Gives a damper's foot valve a small leak that is always open, for slow movements.

- Datum: the valve's seat plane, centred on an M6 bolt with a 6 mm plain shank.
- Seat: a flat ring, 15.0 inside and 16.2 outside. Oil under pressure fills an annular channel inside it, from 9 to 15 across.
- Behind this part lie five plain spring discs, 16.5 across and 0.2 thick, then an 8 mm shim. All are clamped at the centre.
- At higher speed the whole stack bends off the seat, millions of times, and must close again.
- Required leak section with the stack shut: 0.25 to 0.35 mm², in any angular position.
- Mineral oil up to 100 °C.
- Quantity: 30,000 a year.

The leak is easiest to control as a notch in thin strip: its height is the strip's thickness, its width comes from the die. The seat itself stays plain and can be ground flat.

I use hardened spring steel strip, 0.15 mm thick, stamped and tumbled. One notch, 2 mm wide, gives 2 × 0.15 = 0.30 mm², the middle of the range. The next disc covers it and closes the passage from behind.

The notch starts at radius 6.8, which is 0.7 mm inside the seat's inner edge, and runs out through the rim. It therefore links channel and outside whichever way the disc is turned. It also ends 2.8 mm short of the shim's edge, about which the stack bends.

The outside is 16.5, the same as the discs behind, and overlaps the seat by 0.15 mm all round. The 6.1 hole centres it on the bolt's plain shank.

CAD program (CadQuery, mm):

```python
"""Base bleed disc."""

import cadquery as cq

VALVE_HOLE_D = 6.1
DISC_D = 16.5
DISC_T = 0.15
NOTCH_W = 2
NOTCH_R = 6.8
BASE_NOTCHES = 1


def make_ring(outside, inside, length):
    """A washer, disc or tube that stands on z = 0."""
    return cq.Workplane("XY").circle(outside / 2).circle(inside / 2).extrude(length)


def make_valve_disc():
    return make_ring(DISC_D, VALVE_HOLE_D, DISC_T)


notches = BASE_NOTCHES

disc = make_valve_disc().cut(
    cq.Workplane("XY")
    .polarArray(NOTCH_R, 90, 360, notches)
    .box(DISC_D, NOTCH_W, 1, centered=(False, True, True))
)

result = disc
```
